A spraying drone stands on two skids, and this part carries its body on them at one end, left and right. Measured from the ground and the centreline, each skid has an upright socket of 14.2 mm bore, 170 mm out, with its floor 21 mm up, 26 mm deep and cross-bolted with M3 at 35 mm; the body offers two seats from 60 to 88 mm out, on an axis 309 mm up, with an M4 cross bolt at 80 mm. A tank 270 mm wide slides out between the skids, a hard landing pushes each foot up with 190 N, and 3,000 are needed a year for outdoor work.

The landing load stands 90 mm outside the bolt, so it tries to spread the feet. Two separate legs would put that moment into their brackets. One tube from foot to foot carries it across itself.

I bend 14 × 1.5 mm tube in 6061. The moment is 190 N × 90 mm = 17 N m, and with a section modulus of 167 mm³ the stress is 102 MPa. The body bolts pass through the tube's sides, where this bending is least.

From each foot the tube rises upright, leans in at 45 degrees and runs level through both seats. The upright parts leave 326 mm between them, so the tank passes. All four bends lie in one plane with a radius of 35 mm, 2.5 times the diameter. The tube is bent and drilled soft, then aged and anodised. The feet are chamfered to enter their sockets.

The part in CadQuery (millimetres):

```python
"""Leg. A left and a right leg in one tube, which takes the landing load that would spread them."""

import math
import cadquery as cq

CLEAR = {3: 3.4, 4: 4.5, 5: 5.5}
LEG_D = 14
LEG_T = 1.5
LEG_LEAN = 45
LEG_R = 35
LEG_FOOT = 21
KNEE_Z = 252
LEG_EDGE = 0.7
CROSS_Z = 309
LEG_BOLT_X = 80
SKID_X = 170
CROSS_X = SKID_X - (CROSS_Z - KNEE_Z) * math.tan(math.radians(LEG_LEAN))
TUBE_SCREW_AT = 14

# from a corner of the path to the ends of its bend
BEND = LEG_R * math.tan(math.radians(LEG_LEAN / 2))
BEND_X = BEND * math.sin(math.radians(LEG_LEAN))
BEND_Z = BEND * math.cos(math.radians(LEG_LEAN))

path = (
    cq.Workplane("XZ")
    .moveTo(SKID_X, LEG_FOOT)
    .lineTo(SKID_X, KNEE_Z - BEND)
    .tangentArcPoint((SKID_X - BEND_X, KNEE_Z + BEND_Z), relative=False)
    .lineTo(CROSS_X + BEND_X, CROSS_Z - BEND_Z)
    .tangentArcPoint((CROSS_X - BEND, CROSS_Z), relative=False)
    .lineTo(-CROSS_X + BEND, CROSS_Z)
    .tangentArcPoint((-CROSS_X - BEND_X, CROSS_Z - BEND_Z), relative=False)
    .lineTo(-SKID_X + BEND_X, KNEE_Z + BEND_Z)
    .tangentArcPoint((-SKID_X, KNEE_Z - BEND), relative=False)
    .lineTo(-SKID_X, LEG_FOOT)
    .wire()
)

leg = (
    cq.Workplane("XY", origin=(SKID_X, 0, LEG_FOOT))
    .circle(LEG_D / 2)
    .circle(LEG_D / 2 - LEG_T)
    .sweep(path)
    .faces("<Z")
    .edges()
    .filter(lambda end: end.Length() > math.pi * (LEG_D - LEG_T))
    .chamfer(LEG_EDGE)
)

tube_screws = (
    cq.Workplane("YZ", origin=(-SKID_X - LEG_D, 0, LEG_FOOT + TUBE_SCREW_AT))
    .circle(CLEAR[3] / 2)
    .extrude(2 * (SKID_X + LEG_D))
)
leg_bolts = (
    cq.Workplane("XZ", origin=(0, LEG_D, CROSS_Z))
    .pushPoints([(-LEG_BOLT_X, 0), (LEG_BOLT_X, 0)])
    .circle(CLEAR[4] / 2)
    .extrude(2 * LEG_D)
)

result = leg.cut(tube_screws).cut(leg_bolts)
```
